- Lower cross member of a small screw press. It carries the lift motor and passes the pressing force to two uprights.
- Datum: the lead screw's axis and the shelf's top face.
- Uprights: inner faces 83 mm each side of the axis. M4 screws come through them from outside, 11 mm below the top face, 22 mm before and behind the axis.
- Lift motor, hung underneath: 56.4 mm square, pilot 38.1 mm, four M4 screws from below on a 47.14 mm square. Its screw rises through the shelf.
- Lift yoke: at the bottom of its stroke its two edges, 80 mm long and 16 mm before and behind the axis, land on the top face. Nothing may stand up under them.
- Load: 300 N downwards, through the motor's four screws.
- Dry interior, though a spilled well may drip on it.
- 1,500 a year.

The shelf is a short beam, 166 mm between the uprights, with 300 N hung near its middle. I make it from 2 mm DC01 steel, laser-cut, folded and zinc plated.

- **Flanges:** all four edges turn down 18 mm. The bending moment is 150 N x 59.4 mm = 8,900 N mm. At the pilot hole, the front and rear flanges bring the section modulus to about 330 mm³, so the stress is 27 N/mm². A flat plate would have 25 mm³ there and 356 N/mm², and would bend for good.
- **Depth:** 76 mm front to back leaves about 8 mm between motor and flange on each side.
- **Direction:** with the flanges downwards, the top stays flat as the yoke's lower stop, and the end flanges meet the uprights.
- **Pilot hole:** 38.5 mm, 0.2 mm clear all round the motor's pilot.
- **Threads:** 2 mm of sheet gives M4 under three turns, so all eight screws enter clinch nuts. The motor's four stand outside the yoke's edges.

The model, in CadQuery:

```python
"""Shelf."""

import cadquery as cq

PLATE = 2
CLINCH = {3: (4.2, 6.3, 1.5), 4: (5.4, 7.9, 2)}  # self-clinching nuts: shank, body, height
FLANGE = 18
FRAME_X = 85
SHELF_W = 76
INSIDE_X, FLANGE_HOLE = FRAME_X - PLATE, 11
LIFT_MOTOR = (56.4, 41, 38.1, 47.14, 5.1, 5)  # NEMA 23: square, length, pilot, and spacing, size and depth of the holes
RELIEF = 2 * PLATE + 1  # a flange ends this far short of the next one's outer face


def folded(plane, half_width, half_length):
    """Bent sheet: a channel with both flanges turned down, its top at z = 0."""
    bend = 2 * PLATE  # outer radius
    return (
        cq.Workplane(plane)
        .moveTo(-half_width, -FLANGE)
        .vLineTo(-bend)
        .tangentArcPoint((bend, bend))
        .hLineTo(half_width - bend)
        .tangentArcPoint((bend, -bend))
        .vLineTo(-FLANGE)
        .hLine(-PLATE)
        .vLineTo(-bend)
        .tangentArcPoint((-PLATE, PLATE))
        .hLineTo(bend - half_width)
        .tangentArcPoint((-PLATE, -PLATE))
        .vLineTo(-FLANGE)
        .close()
        .extrude(half_length, both=True)
    )


def pan(depth):
    """A plate between the uprights with four flanges turned down, its top at z = 0."""
    sides = folded("XZ", INSIDE_X, depth / 2 - RELIEF)
    ends = folded("YZ", depth / 2, INSIDE_X - RELIEF)
    return sides.union(ends)


shelf = (
    pan(SHELF_W)
    .faces(">Z")
    .workplane(origin=(0, 0, 0))
    .hole(LIFT_MOTOR[2] + 0.4)
)

# Lift motor screws
shelf = (
    shelf.faces(">Z")
    .workplane(origin=(0, 0, 0))
    .rarray(LIFT_MOTOR[3], LIFT_MOTOR[3], 2, 2)
    .hole(CLINCH[4][0])
)

# Shelf screws, through both side flanges
shelf = shelf.cut(
    cq.Workplane("YZ", origin=(0, 0, -FLANGE_HOLE))
    .pushPoints([(-22, 0), (22, 0)])
    .circle(CLINCH[4][0] / 2)
    .extrude(FRAME_X, both=True)
)

result = shelf
```
